Opposite its drive, a robot's knee turns on a ball bearing 4 mm wide, whose inner ring is 4.4 mm across with a 3 mm bore, and an M3 x 10 screw goes through that ring from outside. Design the threaded anchor for the screw: it sits in a moulded plastic carrier, behind a 2 mm wall with 3.5 mm of depth up to the servo's floor, and the carrier can be moulded to its shape within 8 mm across. The bearing must be held 1 mm clear of the carrier, its outer ring must turn freely, the side load is about 4 N, and 1,200 are needed a year.

The anchor must resist turning, be trapped by the carrier and touch nothing but the inner ring. A shouldered hexagon nut does all three. I turn it from 6061 aluminium hexagon bar, so the flats need no machining.

The head is 5.5 mm across flats and 3.4 mm high. It leaves 0.1 mm in the 3.5 mm space, so the servo's floor shuts it in without being pressed. The flats stop it turning while the screw is tightened.

A 4.4 mm spigot, 3 mm long, passes through the 2 mm wall and stands out 1 mm. It is no wider than the inner ring, so the outer ring runs free and no washer is needed.

The M3 thread goes right through, 6.4 mm. The screw has 6 mm left after the 4 mm bearing, which gives two diameters of thread and stops 0.5 mm short of the servo.

The part in build123d (millimetres):

```python
"""Knee pivot nut."""

from build123d import *

M3 = 3
BURR = 0.1
STANDOUT = 1  # the spigot stands out so far from the carrier, and bears on the inner ring only
PIVOT_NUT, SPIGOT_D = (5.5, 3.4), 4.4  # flats and height of its head
CARRIER_T = 2


def disc(d, z0, z1, mode=Mode.ADD, at=(0, 0)):
    with Locations((*at, (z0 + z1) / 2)):
        Cylinder(d / 2, abs(z1 - z0), mode=mode)


spigot = CARRIER_T + STANDOUT

with BuildPart() as body:
    with BuildSketch():
        RegularPolygon(PIVOT_NUT[0] / 2, 6, major_radius=False)
    extrude(amount=-PIVOT_NUT[1])
    disc(SPIGOT_D, 0, spigot)
    chamfer(body.edges().sort_by(Axis.Z)[-1], BURR)
    Hole(M3 / 2)

result = body.part
```
